This shaft carries gears and a grooved cam in the hip and knee gearboxes of a walking trainer. Both gearboxes use the same one: ten a year.

From the shaft's outer end, the seats are:
- 0–7 mm: ball bearing, 17 bore
- 8–23 mm: gear hubs, 17.02 bore, keyway 5 wide
- 23–33 mm: ball bearing, 17 bore
- 33–36 mm: loose spacer ring
- 36–46 mm: cam, 17.02 bore, keyway 5 wide, with a recess in its end whose floor lies at 44.5

Gears and cam must keep their angle to each other and have no end play. Cam and spacer go on last, from the patient's side, and must come off again.

Torque is 37 N m at the peak. A roller pushes on the cam with 1,350 N at 42.4 mm, and its force changes direction in every turn. Speed is 22 rpm, in grease. At the outer end there is 1 mm before the housing's face.

One end screw can hold the whole stack if it has something to press against. So the shaft has a 20.6 mm collar from 7 to 8 mm, and an M6 thread, 14.5 mm deep, in its other end. The shaft stops at 44.2 mm, 0.3 short of the recess's floor, so the washer clamps the cam and not the shaft.

Both keyseats are 5 mm wide, 3 mm deep and in line, milled in one set-up, which fixes the cam's angle to the gears. The cam's seat runs out of the end, so its key goes in after the lid's bearing.

The cam overhangs that bearing's middle by 14.4 mm: 1,350 × 14.4 = 19,400 N mm, or about 41 MPa. The cam's key is harder worked. At 37 N m its 8 × 3 mm flank sees 37,000 / 8.5 / 24 = 181 MPa, reversing. So I choose tempered 42CrMo4, turned from bar.

The model, in build123d:

```python
"""Cam shaft. Its end screw clamps wheels, inner ring, spacer and cam against the collar."""

import math
from build123d import *

SHAFT_D = 12
KEYS = {12: (4, 2.5, 1.8), 17: (5, 3, 2.3)}  # DIN 6885, by shaft: width, depth in the shaft, depth in the hub
GEARBOX_OUT = -1
GEARBOX_RIM = 30
LID_T = 5
CAM_SHAFT_D = 17
CAM_COLLAR = 1
CAM_RECESS = 1.5
CAM_Z = 36
CAM_T = 10
PITCH = {3: 0.5, 4: 0.7, 5: 0.8, 6: 1, 8: 1.25, 10: 1.5}
ANGULAR = {"7200": (10, 30, 9), "708": (8, 22, 7), "71902": (15, 28, 7)}  # angular contact
BEARINGS = {"6001": (12, 28, 8), "6003": (17, 35, 10), "608": (8, 22, 7), "6801": (12, 21, 5), "6900": (10, 22, 6), "6901": (12, 24, 6), "6903": (17, 30, 7), "688": (8, 16, 5), **ANGULAR}
PX = (1, 0, 0)
PZ = (0, 0, 1)
BELOW = (Align.CENTER, Align.CENTER, Align.MAX)
CUT = Mode.SUBTRACT


def polar(r, angle, centre=(0, 0)):
    return centre[0] + r * math.cos(math.radians(angle)), centre[1] + r * math.sin(math.radians(angle))


def frame(origin, z, x=None):
    return Location(Plane(origin, x_dir=x, z_dir=z))


def seats(points, way):
    """Places on a face; way points out of it, to where drill and screw come from."""
    return [frame(p, way) for p in points]


def level(points, z, way=PZ):
    return seats([(*p, z) for p in points], way)


def drill(places, d, depth):
    with Locations(*places):
        Cylinder(d / 2, depth, align=BELOW, mode=CUT)


def tap(places, m, depth, blind=False):
    drill(places, m, depth)
    if blind:
        drill(places, m - PITCH[m], depth + 2 * PITCH[m])


def section(steps, hole=(), edge=0.4):
    """Half the section of a turned piece. steps: (diameter, from z, to z) along its outside; hole: the same along its bore. Free edges are chamfered."""
    side = lambda rows: [(d / 2, z) for d, z0, z1 in rows for z in (z0, z1)]
    points = side(steps) + (side(hole)[::-1] if hole else [(0, steps[-1][2]), (0, steps[0][1])])
    out = []
    for a, p, b in zip(points[-1:] + points[:-1], points, points[1:] + points[:1]):
        la, lb = math.dist(a, p), math.dist(p, b)
        convex = (p[0] - a[0]) * (b[1] - p[1]) - (p[1] - a[1]) * (b[0] - p[0]) > 0
        if convex and p[0] > 0 and min(la, lb) > 2.4 * edge:
            out += [tuple(u + (v - u) * edge / n for u, v in zip(p, q)) for q, n in ((a, la), (b, lb))]
        else:
            out.append(p)
    return Plane.XZ * Face(Wire.make_polygon(out))


def keyseat(z, length, d=SHAFT_D):
    """A seat for a key, toward +x of a shaft along z."""
    width, depth, _ = KEYS[d]
    extrude(Plane((d / 2 - depth, 0, z), x_dir=PZ, z_dir=PX) * slot(length, width), 2 * depth, dir=PX, mode=CUT)


def wrap(wheels):
    """A band round wheels (x, y, radius; negative where it runs on the band's back), counter-clockwise: for each wheel, the angle at which the band meets it and the angle through which it lies on it."""
    normals = [math.degrees(math.atan2(b[1] - a[1], b[0] - a[0]) - math.acos((a[2] - b[2]) / math.dist(a[:2], b[:2]))) for a, b in zip(wheels, wheels[1:] + wheels[:1])]
    return [(n0, (n1 - n0) % 360 if w[2] > 0 else -((n0 - n1) % 360)) for w, n0, n1 in zip(wheels, normals[-1:] + normals[:-1], normals)]


def hull(wheels, offset=0):
    """The face inside that band."""
    arcs = [[polar(w[2] + offset, start + k * sweep / 2, w) for k in range(3)] for w, (start, sweep) in zip(wheels, wrap(wheels))]
    return Face(Wire([e for a, b in zip(arcs, arcs[1:] + arcs[:1]) for e in (Edge.make_three_point_arc(*a), Edge.make_line(a[2], b[0]))]))


def slot(length, width):
    return hull([((width - length) / 2, 0, width / 2), ((length - width) / 2, 0, width / 2)])


LID_Z = GEARBOX_RIM + LID_T
HUB_TOP = LID_Z - 2 - BEARINGS["6003"][2]  # where the bearing in a lid begins
SEAT_TOP = GEARBOX_OUT + 1 + BEARINGS["6903"][2]  # where the bearing in a box ends
HUB_BOTTOM, WASHER_Z = SEAT_TOP + CAM_COLLAR, CAM_Z + CAM_T - CAM_RECESS
CAM_SHAFT_END = WASHER_Z - 0.3
GEAR_KEY, CAM_KEY = ((HUB_BOTTOM + HUB_TOP) / 2, 14), (CAM_Z + 4.1, 8)  # middle and length
CAM_SEATS = [(GEAR_KEY[0], GEAR_KEY[1] + KEYS[CAM_SHAFT_D][0]), (CAM_KEY[0] + 2, CAM_KEY[1] + 4 + KEYS[CAM_SHAFT_D][0])]  # the second runs out of the shaft's end

with BuildPart() as shaft:
    revolve(section([(CAM_SHAFT_D, GEARBOX_OUT + 1, SEAT_TOP), (20.6, SEAT_TOP, HUB_BOTTOM), (CAM_SHAFT_D, HUB_BOTTOM, CAM_SHAFT_END)], edge=0.3), Axis.Z)
    for seat in CAM_SEATS:
        keyseat(*seat, CAM_SHAFT_D)
    tap(level([(0, 0)], CAM_SHAFT_END), 6, 14.5, blind=True)

result = shaft.part
```
